A truck's traction battery rolls sideways into a bay between two steel walls. This part keeps it straight on its way in and steady on the road; one sits on each wall.
- Bay: 214 mm between the walls
- Battery: 204 mm wide, 736 mm long, 615 mm high, 250 kg, in a steel case with 5 mm chamfers on its upright corners
- It stands on rollers that reach 136 mm across the bay; the strips begin 10 mm above its underside
- It must roll in by hand without jamming, yet hardly knock about
- Hard braking of the empty truck pushes it against one wall with 650 N
- Acid mist is possible
- 300 a year

Walls and battery leave 5 mm on each side. A strip of 4 mm plate on each wall brings that down to 1 mm, enough to roll freely and too little to build up a blow.

The strip is 716 mm long, 10 mm short of the battery at both ends, so the case is guided over nearly its whole length and can hardly skew. Corners of 4 mm radius leave no sharp point for the case to catch on, and the battery's own chamfers lead it in.

A height of 310 mm spreads 650 N over 2,220 cm², which is next to nothing; it also leaves room for a weld along the edges. Laser-cut S355, welded and painted with the walls, needs no screws whose heads would use up the last millimetre.

Strips only 30 mm high would steady just the battery's foot. Hard braking acts at about its mid-height, 268 mm above the top edge of so low a strip, and would tip it with 650 N x 0.268 m = 174 N m; its weight on the rollers holds it with only 2,453 N x 0.068 m = 167 N m. Its top could then rock 4 mm over to the bare wall. From the brief's 10 mm, a height of 310 mm reaches 320 mm above the underside, past the battery's middle at 308 mm. The push then meets the strip itself and has no arm left to tip the battery. The price is 7.0 kg of steel on each wall.

CAD program (build123d, mm):

```python
"""Battery guide."""

from functools import cache
from build123d import *

BATTERY_L = 736
BAY_GUIDE_T = 4
BAY_GUIDE_H = 310  # from 10 mm above the battery's underside to just past its middle, so that braking can't tip it


def span(u0, u1, v0, v1, radius=0, mode=Mode.ADD):
    with Locations(((u0 + u1) / 2, (v0 + v1) / 2)):
        RectangleRounded(u1 - u0, v1 - v0, radius, mode=mode) if radius else Rectangle(u1 - u0, v1 - v0, mode=mode)


def plain_plate(size, thickness, radius=0):
    with BuildPart() as plate:
        with BuildSketch():
            span(*size, radius)
        extrude(amount=thickness)
    return plate.part


@cache
def make_battery_guide():
    return plain_plate((10 - BATTERY_L / 2, BATTERY_L / 2 - 10, 0, BAY_GUIDE_H), BAY_GUIDE_T, 4)


result = make_battery_guide()
```
